Clamps the outer ring of a motor's front ball bearing into its aluminium bracket. Datum: the bearing's rear face.

- Bearing: 35 mm outside. The flat land of its outer ring runs from radius 14.7 to 16.9. Shield and inner ring lie inside that, and the inner ring turns.
- The ring stands 0.08 to 0.2 mm out of the bracket.
- Bracket: machined face 52 mm across, with M2.5 threads at radius 21, at 60, 180 and 300°.
- Screw heads are 4.7 mm across and 1.4 mm high.
- The potted winding begins 3.4 mm behind the datum, and nearer beyond radius 24.
- Load: 68 N, pushing the bearing out of its seat.
- Inside a closed motor, warm and dry.
- Quantity: 20,000 a year.

A flat ring does this job, so one compound die pierces and blanks it from 1.5 mm DC01 sheet. Zinc keeps it from rusting before and after assembly.

The bore is 30 mm. It covers the outer ring's land from radius 15 outward, and stays clear of the shield and the turning inner ring.

The bearing stands proud of the bracket, so the plate bears on the ring first. The screws then bend it slightly, and that holds the ring tight over the whole 0.08 to 0.2 mm. A push of 68 N is only 23 N a screw, before prying.

The outside is 50 mm, which leaves 2.5 mm of metal beyond each screw hole. The holes are 2.9 mm, so they needn't match the threads exactly.

Plate and heads together take 2.9 mm of the 3.4 mm before the winding.

CAD program (CadQuery, mm):

```python
"""Bearing retainer."""

from math import cos, radians, sin
import cadquery as cq

RETAINER_D, RETAINER_BORE, RETAINER_T, RETAINER_SCREW_R, RETAINER_HOLE = 50, 30, 1.5, 21, 2.9


def polar(r, angle):
    return r * cos(radians(angle)), r * sin(radians(angle))


RETAINER_SCREWS = [polar(RETAINER_SCREW_R, a) for a in (60, 180, 300)]

result = (
    cq.Workplane("XY")
    .circle(RETAINER_D / 2)
    .circle(RETAINER_BORE / 2)
    .pushPoints(RETAINER_SCREWS)
    .circle(RETAINER_HOLE / 2)
    .extrude(RETAINER_T)
)
```
